A three-core lead leaves a small plastic housing through a notch in its end wall, and has to be held and protected from sharp bending there. Measure from the lead's axis, in the wall's outer face.

- Lead: three cores of 1.2 mm side by side, 3.6 mm wide.
- Wall: 1.0 mm thick. The notch is 5.3 mm wide at the bottom, 5.2 mm at the top, and reaches 1.4 mm above and below the axis. It is open below until a lid closes it.
- Inside the wall, the lid leaves a gap 6.6 mm wide, with its floor 2.0 mm below the axis.
- A 10 N pull on the lead must not reach the solder joints inside. Users also bend the lead in every direction.
- It slides into the notch by hand, before the lid goes on.
- 50,000 a year.

The piece must grip the cores and bend with them, so it is soft: moulded TPE, parted through the lead's axis, with a slide for the passage.

The passage is 3.6 mm wide but only 0.95 mm high, so it squeezes the 1.2 mm cores by 0.25 mm. The neck is 3.3 mm high in a 2.8 mm notch, and the closing lid crushes it by 0.5 mm onto the cores. Whether that holds 10 N is to be tested.

Flanges of 6.2 × 3.9 mm on both sides of the wall stop it from moving in or out. The inner one reaches 1.95 mm below the axis, just clear of the lid's floor. The neck is 1.05 mm long for the 1.0 mm wall, so it slides in by hand. Outside, the body tapers from 5.4 × 3.0 to 4.9 × 2.4 mm and ends 3.2 mm from the wall, so that stiffness falls off along the lead.

The part in build123d (millimetres):

```python
"""Strain relief. The origin lies on the lead's axis, in the outer face of the case."""

from build123d import *

WALL = 1.0
PLAY = 0.05  # by which the neck is longer than the wall is thick
LID_TOP = 1.7
BLEND = 0.25
CORE_D = 1.2
LEAD_Z = 3.1
LEAD_SQUEEZE, NECK_SQUEEZE = 0.25, 0.5  # the strain relief grips the cores, and the lid crushes its neck onto them
RELIEF_W, RELIEF_H, RELIEF_R, RELIEF_T, RELIEF_OUT = 6.2, 3.9, 0.6, 1.3, 3.2
RELIEF_ROOT, RELIEF_TIP = (5.4, 3.0, 0.5), (4.9, 2.4, 0.5)  # width, height and corner of its taper
RELIEF_NECK_W, NOTCH_H, RELIEF_BACK_T = 5.2, 2 * (LEAD_Z - LID_TOP), 0.8


def lead_passage(beyond=0.0):
    """The way of the three cores through the strain relief."""
    with BuildPart(mode=Mode.PRIVATE) as way:
        with BuildSketch(Plane.YZ.offset(-RELIEF_OUT)):
            SlotOverall(3 * CORE_D, CORE_D - LEAD_SQUEEZE)
        extrude(amount=RELIEF_OUT + WALL + RELIEF_BACK_T + beyond)
    return way.part


with BuildPart() as relief:
    with BuildSketch(Plane.YZ):
        RectangleRounded(RELIEF_W, RELIEF_H, RELIEF_R)
    extrude(amount=-RELIEF_T)
    fillet(relief.edges().group_by(Axis.X)[0], 0.35)
    for x, size in ((-RELIEF_T, RELIEF_ROOT), (-RELIEF_OUT, RELIEF_TIP)):
        with BuildSketch(Plane.YZ.offset(x)):
            RectangleRounded(*size)
    loft(ruled=True)
    fillet(relief.edges().group_by(Axis.X)[0], BLEND)
    # Neck and inner flange
    with BuildSketch(Plane.YZ):
        RectangleRounded(RELIEF_NECK_W, NOTCH_H + NECK_SQUEEZE, 0.3)
    extrude(amount=WALL + PLAY)
    with BuildSketch(Plane.YZ.offset(WALL + PLAY)):
        RectangleRounded(RELIEF_W, RELIEF_H, RELIEF_R)
    extrude(amount=RELIEF_BACK_T - PLAY)
    add(lead_passage(), mode=Mode.SUBTRACT)

result = relief.part
```
